- Carries torque from a gear wheel to the load gear in a hand hoist's second stage. Two of these share the load.
- Positions run along the shaft from the load chain's plane.
- Inner bush: bore 13 mm, 22.5 to 36.5 mm, end flange 24 mm across.
- Load gear: 32 teeth, module 2.5, pressure angle 25°, profile shift −1.04, centres 47 mm, 37 to 72 mm. Ratio wanted: about 4.6.
- Gear wheel: 12 mm wide, from 72.5 mm. A recess in its outer face, 26 mm across and 2.5 mm deep, makes room for the outer bush and leaves 9.5 mm for the drive. The wheel is slid on from the outer end after the shaft is in place, and must be driven with less than 1° of play.
- Outer bush: bore 13 mm, 82.4 to 90.5 mm, closed beyond.
- Torque 102 N m, tooth force 11.7 kN, about 8 rpm, greased.
- 6,000 a year.

Seven teeth against 32 give 4.57. A profile shift of +0.4 thickens their roots and, with the gear's −1.04, suits the 47 mm centres.

The same teeth also drive the gear wheel. Beyond 72.5 mm they are turned down from 23.4 to 20 mm, so one hobbing pass cuts both pinion and spline, and the step is the wheel's shoulder. No key or separate spline is needed.

The root circle is 13.25 mm, just above the 12.95 mm journals, so the hob runs clear over both ends. The tooth ends stand 0.2 mm from the inner bush and the spline end 0.4 mm from the outer one, which sets the end play.

The steel is 20MnCr5, case-hardened for the flanks over a tough core, with ground journals. Flank pressure is high, an estimated 2,370 MPa at the pitch point, so life needs an endurance test.

The part in build123d (millimetres):

```python
"""Pinion shaft. The teeth, turned down at one end, are the spline for the gear wheel."""

import math
from build123d import *

SHEAVE_W = 43
RACE_END = 36.5
PRESSURE_ANGLE = 25
BACKLASH = 0.08
LOAD_PINION = (2.5, 7, 0.4, 23.4)
WHEEL_Z = 72.5
WHEEL_W = 12
PINION_SEAT = 20
PINION_JOURNAL = 12.95
DOME_TOP = 92.5
RECESS = 2
NAMEPLATE_Z = DOME_TOP - RECESS


def polar(radius, angle):
    return Vector(radius, 0).rotate(Axis.Z, angle)


def stepped(start, *steps):
    """The outline (r, z) of a shaft from its steps (diameter, end), with chamfered ends."""
    outline = []
    for diameter, end in steps:
        outline += [(diameter / 2, start), (diameter / 2, end)]
        start = end
    (r0, z0), *middle, (r1, z1) = outline
    return [(r0 - 0.6, z0), (r0, z0 + 0.6), *middle, (r1, z1 - 0.6), (r1 - 0.6, z1)]


def turned(outline, bore=0):
    """A round piece about z from its outline (r, z)."""
    with BuildPart() as piece:
        with BuildSketch(Plane.XZ):
            Polygon((bore / 2, outline[0][1]), *outline, (bore / 2, outline[-1][1]), align=None)
        revolve()
    return piece.part


def root_radius(gear):
    module, count, shift, _ = gear
    return module * (count / 2 - 1.25 + shift)


def tooth_gap(gear, backlash=BACKLASH):
    """A gap on +x as the hob cuts it: a rounded root and involute flanks."""
    module, count, shift, tip = gear
    slope, pitch, root = math.radians(PRESSURE_ANGLE), module * count / 2, root_radius(gear)
    corner, reach = module * (math.pi / 4 - 1.25 * math.tan(slope)) + backlash / 2, (pitch - root) / math.tan(slope)
    flank = [Vector(root, reach * k / 3).rotate(Axis.Z, math.degrees((corner - reach * k / 3) / pitch)) for k in range(4)]
    narrow = (math.pi / 2 - 2 * shift * math.tan(slope) + backlash / module) / count - math.tan(slope) + slope
    radii = [flank[-1].length + (tip / 2 + 0.1 - flank[-1].length) * k / 6 for k in range(1, 7)]
    rolls = [math.acos(pitch * math.cos(slope) / r) for r in radii]
    flank += [polar(r, math.degrees(narrow + math.tan(roll) - roll)) for r, roll in zip(radii, rolls)]
    with BuildSketch() as gap:
        with BuildLine():
            Spline(flank)
            Polyline(flank[-1], (tip / 2 + 1, flank[-1].Y), (tip / 2 + 1, 0))
            mirror(about=Plane.XZ)
            ThreePointArc(flank[0], (root, 0), (flank[0].X, -flank[0].Y))
        make_face()
    return gap.sketch


def toothed(gear, backlash=BACKLASH):
    """The face of a spur gear, with a tooth on +x."""
    _, count, _, tip = gear
    with BuildSketch() as face:
        Circle(tip / 2)
        gap = tooth_gap(gear, backlash)
        with PolarLocations(0, count, 180 / count):
            add(gap, mode=Mode.SUBTRACT)
    return face.sketch


BUSH_START = SHEAVE_W / 2 + 1
WHEEL_HUB = WHEEL_W - 2.5
PINION_SHAFT = stepped(BUSH_START, (PINION_JOURNAL, RACE_END + 0.2), (LOAD_PINION[3], WHEEL_Z), (PINION_SEAT, WHEEL_Z + WHEEL_HUB), (PINION_JOURNAL, NAMEPLATE_Z - 0.6))

with BuildPart() as pinion:
    with BuildSketch():
        add(toothed(LOAD_PINION))
    extrude(amount=DOME_TOP)
    add(turned(PINION_SHAFT), mode=Mode.INTERSECT)

result = pinion.part
```
